This tube carries half of a drone's tail and one pusher motor behind the right wing, 150 a year. Distances are from its front end. It slides 69.5 mm over a sleeve of 39 x 49 mm with 12.5 mm corners, locked by M4 thumb screws on top at 19.5 mm and inboard at 39.5 mm. A motor controller 23 mm wide and 71 mm long, with leads at both ends, enters from below at 179.5 mm, its M3 screws 54 mm ahead and behind. The tail's 12 mm spar crosses the axis at 343 mm, rising inboard at 33° and swept slightly aft; a 10 mm cable sleeve enters inboard, on a like slope that meets the axis at 388.5 mm. The motor mount plugs in 18 mm deep at 536.5 mm, held by two M4 screws per side, 11 mm from the end and 7 mm above and below the axis. A fairing that carries the tail panel's root is glued round the tube from 249.5 mm to its end; the spar and the cable sleeve are glued in. Bending reaches 25 N·m at the front.

Everything here enters a hollow beam, so I start from drawn box tube of 6061-T6, 42 x 52 mm with a 1.3 mm wall. It leaves 0.2 mm all round over the sleeve, and leads run inside. Sawing, one routed window and a drilling jig finish it; then it is painted, but only outside and ahead of 249.5 mm: the glue behind needs bare metal, and the sleeve needs its gap.

The controller's window is the largest loss: 24 x 96 mm in the lower face. Its length lets the leads pass with the case, and its full round ends avoid corners where a crack could start when the tail twists the tube. Even if the whole 25 N·m reached it, the remaining section would see about 15 MPa.

The spar's 12.2 mm hole goes through both side walls, so the spar is held at two points and can't rock. The cable sleeve's 10.2 mm hole pierces only the inboard wall. Thumb screws and mount screws get 4.5 mm holes, and the controller's clinch nuts 4.2 mm.

The part in CadQuery (millimetres):

```python
"""Right tail boom. Its axis is x = z = 0, with x outboard, y forward and z up; its front end is at y = -650.5."""

import math
import cadquery as cq

boom_x = 560
seam = 0.5  # between neighbouring shells
tail_slope = 33
tail_span = boom_x / math.cos(math.radians(tail_slope))
tail_rows = ((0, -918, -1170), (tail_span, -1036, -1192))
tail_spar_at = 0.3
tail_spar_d = 12
tail_loom_at = 0.48
loom_sleeve = (10, 8, 28)
boom_width, boom_height, boom_corner, boom_wall = 42, 52, 14, 1.3
boom_joint_y, boom_end_y, boom_lock_y = -650, -1187, -670
side_lock_y = -690
clinch_nuts = {3: (4.2, 6.3, 1.5), 4: (5.4, 7.9, 2)}  # hole, across, high
tail_controller_y = -830
controller_window = (24, 96)
controller_screws = 54
pusher_plug = 18
pusher_screw_z = 7


def tail_line(share):
    """A straight line of the tail panel, at that share of the chord: its z runs to the apex."""
    slope = math.radians(tail_slope)
    root, tip = [
        cq.Vector(-x * math.cos(slope), leading + (trailing - leading) * share, x * math.sin(slope))
        for x, leading, trailing in tail_rows
    ]
    return cq.Plane(origin=root, normal=tip - root)


def boom_body(y, grow=0):
    """The boom's outline, grown all round, from y to the boom's rear end."""
    return (
        cq.Workplane("XZ", origin=(0, y, 0))
        .rect(boom_width + 2 * grow, boom_height + 2 * grow)
        .extrude(y - boom_end_y)
        .edges("|Y")
        .fillet(boom_corner + grow)
    )


def make_tail_boom():
    part = boom_body(boom_joint_y - seam).cut(boom_body(boom_joint_y, -boom_wall))

    controller_opening = (
        cq.Workplane("XY", origin=(0, tail_controller_y, -boom_height / 2))
        .slot2D(controller_window[1], controller_window[0], 90)
        .extrude(6)
    )
    controller_holes = (
        cq.Workplane("XY", origin=(0, tail_controller_y, -boom_height / 2))
        .pushPoints([(0, controller_screws), (0, -controller_screws)])
        .circle(clinch_nuts[3][0] / 2)
        .extrude(3)
    )

    top_lock = cq.Workplane("XY", origin=(0, boom_lock_y, boom_height / 2)).circle(4.5 / 2).extrude(-3)
    side_lock = cq.Workplane("YZ", origin=(-boom_width / 2, side_lock_y, 0)).circle(4.5 / 2).extrude(3)
    pusher_screws = (
        cq.Workplane("YZ", origin=(0, boom_end_y + pusher_plug - 7, 0))
        .pushPoints([(0, pusher_screw_z), (0, -pusher_screw_z)])
        .circle(4.5 / 2)
        .extrude(boom_width / 2 + 3, both=True)
    )

    boom_spar_hole = (
        cq.Workplane(tail_line(tail_spar_at))
        .workplane(offset=32 - 64)
        .circle((tail_spar_d + 0.2) / 2)
        .extrude(64 + 3)
    )
    boom_loom_hole = (
        cq.Workplane(tail_line(tail_loom_at))
        .workplane(offset=32 - 18)
        .circle((loom_sleeve[0] + 0.2) / 2)
        .extrude(18 + 3)
    )

    return (
        part.cut(controller_opening)
        .cut(controller_holes)
        .cut(top_lock)
        .cut(side_lock)
        .cut(pusher_screws)
        .cut(boom_spar_hole)
        .cut(boom_loom_hole)
    )


result = make_tail_boom()
```
